- Two of these, meshing, pump hot melt adhesive; 200 a year.
- Delivery wanted: 4.5 cm³ a turn, at 1 to 70 rpm, against 96 bar.
- Shafts: 30 mm apart. The gear's seat on each is 12.02 mm in diameter, with a 4 mm wide key, 12 mm long, standing 1.5 mm proud.
- Case: 16 mm thick between two ground plates; its pockets will be bored to suit the gear's tips.
- Torque through the key: up to 10 N m in use, 15 if the pump jams.
- The melt, at up to 190 °C, is the only lubricant.

Delivery and shaft distance settle the teeth. A pair moves about 2π × module × 30 mm × width a turn, so 4.5 cm³ from 16 mm of width needs module 1.5. That makes 20 teeth, above the 17 at which a 20 degree tooth would be undercut. The tips come to 33 mm.

The gear is 15.94 mm wide, which leaves 0.03 mm of melt film at each side. Backlash is 0.15 mm for the pair. The 12 mm bore is a light press on the seat, and the keyway leaves about 5 mm of rim under the tooth roots.

With only melt as lubricant the faces must be hard. I use tool steel O1: turned, hobbed, broached and hardened, with tips, bore and faces ground afterwards.

The part in CadQuery (millimetres):

```python
"""Gear."""

from math import acos, cos, pi, radians, sin, tan
import cadquery as cq

MODULE, TEETH, GEAR_W, BACKLASH, SHAFT_D, KEY = 1.5, 20, 16, 0.15, 12, 4  # 4.5 cm3 a turn; DIN 6885 keys
GEAR_X, TIP_D = MODULE * TEETH / 2, MODULE * (TEETH + 2)
GEAR_FACE = GEAR_W - 0.06
KEYWAY_TO = SHAFT_D / 2 + 1.8

base, root = GEAR_X * cos(radians(20)), GEAR_X - 1.25 * MODULE


def flank(r, side):
    roll = acos(base / max(r, base))
    angle = (pi * MODULE - BACKLASH) / (4 * GEAR_X) + tan(radians(20)) - radians(20) - tan(roll) + roll
    return r * cos(angle), side * r * sin(angle)


lower, upper = [[flank(base + (TIP_D / 2 - base) * k / 4, s) for k in range(5)] for s in (-1, 1)]

tooth = (
    cq.Workplane("XY")
    .moveTo(*flank(root - 1, -1))
    .lineTo(*lower[0])
    .spline(lower[1:], includeCurrent=True)
    .threePointArc((TIP_D / 2, 0), upper[-1])
    .spline(upper[-2::-1], includeCurrent=True)
    .lineTo(*flank(root - 1, 1))
    .close()
    .extrude(GEAR_FACE)
)

bore = cq.Workplane("XY").circle(SHAFT_D / 2).extrude(GEAR_FACE)
keyway = cq.Workplane("XY").box(KEYWAY_TO, KEY, GEAR_FACE, centered=(False, True, False))

gear = (
    cq.Workplane("XY")
    .circle(root)
    .extrude(GEAR_FACE)
    .polarArray(0, 0, 360, TEETH)
    .eachpoint(lambda loc: tooth.val().moved(loc), combine=True)
    .cut(bore)
    .cut(keyway)
)

result = gear
```
